Three syringe plungers stand on an aluminium push bar. Their steel feet are slid about during setting until each plunger runs true, then tightened from below. The bar's top needs a facing that stands this, 20 a year.

From the middle plunger's axis, the bar's top reaches 38.5 mm to each side, 15 mm back and 14 mm forward. M3 screws come up through it at 0 and ±25 mm, and each may sit 0.5 mm off centre. The feet are 11 mm in diameter. M2.5 threads for holding the facing are at ±35 mm. Each foot presses with up to 370 N, and drips of acid or alkali are likely.

The feet slide and are then clamped, so the facing must be harder than the bar and must not corrode. A flat piece of 1 mm stainless 304 does this, if drips are wiped off at once: it stands alkali and many dilute acids, but hydrochloric acid pits it. It is laser-cut to 76 x 21 mm and tumbled, so no edge cuts a hand.

The three holes for the feet's screws are 4.5 mm. An M3 screw that sits 0.5 mm off centre still has 0.25 mm of room. Each foot then bears on a ring from 4.5 to about 10 mm, or 63 mm², which makes 370 / 63 = 6 MPa from the thrust. The pull of the M3 screw comes on top: tightened to 1 N m, it is about 1 / (0.2 x 0.003) = 1,700 N. Together they make (1,700 + 370) / 63 = 33 MPa, and stainless 304 yields at about 200 MPa.

Two 2.9 mm holes take the M2.5 screws outside the row. Their button heads stay about 2 mm clear of the outer feet. The strip reaches 8 mm back and 13 mm forward from the row.

CAD program (CadQuery, mm):

```python
"""Wear strip."""

import cadquery as cq

CLEAR = {2.5: 2.9, 3: 3.4, 4: 4.5, 5: 5.5}

STRIP_T = 1
SYRINGE_PITCH = 25
SYRINGE_X = (SYRINGE_PITCH, 0, -SYRINGE_PITCH)  # reagent A, quench, reagent B
FOOT_FLOAT = 4

STRIP_SCREWS = [(35, 0), (-35, 0)]

strip = (
    cq.Workplane("XY", origin=(0, -8, 0))
    .box(76, 21, STRIP_T, centered=(True, False, False))
    .edges("|Z")
    .fillet(1)
    .faces(">Z")
    .workplane(origin=(0, 0, 0))
    .pushPoints([(x, 0) for x in SYRINGE_X])
    .hole(FOOT_FLOAT + 0.5)
    .faces(">Z")
    .workplane(origin=(0, 0, 0))
    .pushPoints(STRIP_SCREWS)
    .hole(CLEAR[2.5])
)

result = strip
```
